- A sprung plunger that takes 20 A at 28 V from a dock's flat upright plate when a vehicle backs onto it.
- Runs in a plastic block 50 deep: bore 10, opened to 15 over the 20 nearest the dock, for a spring of 14 outside and 11.6 inside.
- Travel 20, normally pressed in by 10. Spring force 14 N at rest, 24 N docked, 34 N at the end.
- The spring pushes it outward; something behind the block must hold it at rest.
- Behind the block: an M6 cable terminal 1 thick, with a 1.6 washer and 3 mm nuts.
- The plate may stand slightly askew, and be 15 off sideways and 13 in height.
- Up to 32 mm across; damp indoor air. 100 a year.

I turn the contact in one piece from copper bar, so no joint lies between its head and its thread, and nickel plate it against tarnish. The cable terminal sits between the two nuts, which pass the current on to it. The M6 thread is the narrowest place, with about 18 mm² at its core: 1.1 A/mm² at 20 A.

The head is 28 across and 7 thick. A flat face would touch an askew plate at its rim, 14 off the axis. That wouldn't jam the stem in its 30 mm guide, but it would load each end of the guide with 14/30 of the push and, at a friction of 0.2, lose about a fifth of the push to drag. So the face slopes back at 15 degrees from a 6 mm flat, which keeps the touch close to the axis.

The stem is 9.85 in the 10 bore and guided over the 30 mm behind the spring's pocket. It is 70 long to its shoulder: 50 for the block and 20 for the travel. A washer clamped on that shoulder stops it going outward, and the back of the head stops it going in. The thread is 12.5 long and takes washer, two nuts and terminal, 8.6 in all.

The model, in FreeCAD:

```python
"""Charging contact. Origin on the back of the head. The shallow cone meets the dock's plate end on; the stem is guided over 30."""

import math
import FreeCAD as App
import Part
from FreeCAD import Vector

BLOCK_H = 50
CONTACT_D = 28
CONTACT_HEAD = 7
CONTACT_STEM = 10
CONTACT_THREAD_L = 12.5
CONTACT_STROKE = 20
CONTACT_PLAY = 0.15
CONTACT_FLAT = 6
CONTACT_SLOPE = 15
CONTACT_BEVEL = (CONTACT_D - CONTACT_FLAT) / 2 * math.tan(math.radians(CONTACT_SLOPE))


def turned(*points):
    """Revolves a half section of (diameter, z) points about Z."""
    section = [Vector(d / 2, 0, z) for d, z in points]
    face = Part.Face(Part.makePolygon(section + section[:1]))
    return face.revolve(Vector(0, 0, 0), Vector(0, 0, 1), 360)


CONTACT_SHOULDER = CONTACT_STROKE + BLOCK_H

stem, tip = CONTACT_STEM - CONTACT_PLAY, CONTACT_SHOULDER + CONTACT_THREAD_L
contact = turned((0, -CONTACT_HEAD), (CONTACT_FLAT, -CONTACT_HEAD), (CONTACT_D, CONTACT_BEVEL - CONTACT_HEAD), (CONTACT_D, 0), (stem, 0), (stem, CONTACT_SHOULDER),
                 (6, CONTACT_SHOULDER), (6, tip - 0.7), (6 - 2 * 0.7, tip), (0, tip))

result = contact
Part.show(result)
```
